On top of a boat's mast, this part carries a sensor head of about 6 kg, whose centre is 150 mm above the mast top. The mast's axis and top face are the datum. Below, four M6 rigging eyes clamp it to a 124 mm disc, at about 23 mm to each side and 42 forward, and 29 to each side and 38 aft. Above, the head's plate takes M5 screws 82 mm to each side, at 27 forward and 48 aft. A network switch, 110 x 90 x 42 mm, hangs from that plate inside the part. Three of its sockets matter here: they stand 13 mm below it, 41 mm forward, and 3 mm out of each side, 20 mm aft and 34 mm up; 15 mm plugs must reach them. Rolling brings 3 g, in salt spray. Yearly number: 40.

The switch hangs in the middle, so the load must go round it. A hat-shaped bracket does this in one piece: a base on the mast, two walls, and flanges turned outwards for the plate. It is laser-cut from 4 mm aluminium 5052-H32, which bends well and resists salt, then folded four times at 5 mm inside radius and anodised.

It is 62 mm high. The switch, its lower socket and the base take 42 + 13 + 4 = 59, leaving 3 mm. The walls stand 124 mm apart inside, 4 mm clear of the side sockets. Plugs enter through 18 mm holes in base and walls.

At 3 g sideways, 177 N acts 88 mm above the flanges: 15.6 N m, or about 122 N up one wall. Its lever to the rigging eyes is 38 mm: 4.6 N m. The push also racks the open hat: each wall takes half of it, 88 N at 62 mm, which adds 5.5 N m if the plate does nothing to hold the wall's top upright. Together that is 10.1 N m on a base 118 mm long, less two holes: 36 MPa, far below yield.

The model, in OpenSCAD:

```openscad
// Head cradle.

$fn = 96;

CLEAR_5 = 5.5;  // clearance holes by thread
CLEAR_6 = 6.6;
SIDES = [1, -1];

MAST_Y = 1075;
PLUG_HOLE = 18;
STAY_FEET = [[291, 560], [378, 1575]];

HOUND_RADIUS = 48;
MAST_WAY = [0, -41];  // for the plug of the starboard mast cable
SHEET = 4;
BEND_R = 5;
CRADLE_HALF = 66;
CRADLE_HEIGHT = 62;
CRADLE_FLANGE = 92;
CRADLE_YS = [-56, 62];
HEAD_BOLT_X = 82;
BAR_Y = -27;
CARRIER_BOLT_Y = 48;
SIDE_WAY_Y = 20;
PORT_Z = 34;
HALF = SHEET / 2;

function both_sides(points) = [for (side = SIDES, p = points) [side * p.x, p.y]];

STAY_WAYS = [for (p = both_sides(STAY_FEET)) let (way = p - [0, MAST_Y]) way / norm(way)];
HOUNDS = [for (way = STAY_WAYS) way * HOUND_RADIUS];
BAR_BOLTS = both_sides([[HEAD_BOLT_X, BAR_Y]]);
CARRIER_BOLTS = both_sides([[HEAD_BOLT_X, CARRIER_BOLT_Y]]);

function arc(centre, r, start, end, steps = 24) =
    [for (i = [0 : steps]) let (a = start + (end - start) * i / steps) centre + r * [cos(a), sin(a)]];

// One face of the sheet, from the middle of the floor to the end of the flange,
// at a distance out from the middle of its thickness.
function fold_line(out) =
    let (r = BEND_R + HALF, wall = CRADLE_HALF - HALF)
    concat(
        [[0, HALF - out]],
        arc([wall - r, HALF + r], r + out, -90, 0),
        arc([wall + r, CRADLE_HEIGHT - HALF - r], r - out, 180, 90),
        [[CRADLE_FLANGE, CRADLE_HEIGHT - HALF - out]]
    );

module half_fold() {
    outer = fold_line(HALF);
    inner = fold_line(-HALF);
    polygon(concat(outer, [for (i = [len(inner) - 1 : -1 : 0]) inner[i]]));
}

// Bent sheet, with its folds along y.
module folded() {
    translate([0, CRADLE_YS[1], 0])
        rotate([90, 0, 0])
            linear_extrude(CRADLE_YS[1] - CRADLE_YS[0]) {
                half_fold();
                mirror([1, 0]) half_fold();
            }
}

// Holes along z at each place, to depth on both sides of it.
module drill(d, places, depth = 500) {
    for (p = places)
        translate(p) cylinder(d = d, h = 2 * depth, center = true);
}

difference() {
    folded();
    drill(CLEAR_6, HOUNDS);
    drill(PLUG_HOLE, [MAST_WAY]);
    drill(CLEAR_5, concat(BAR_BOLTS, CARRIER_BOLTS));
    translate([0, SIDE_WAY_Y, PORT_Z])
        rotate([0, 90, 0])
            drill(PLUG_HOLE, [[0, 0]]);
}
```
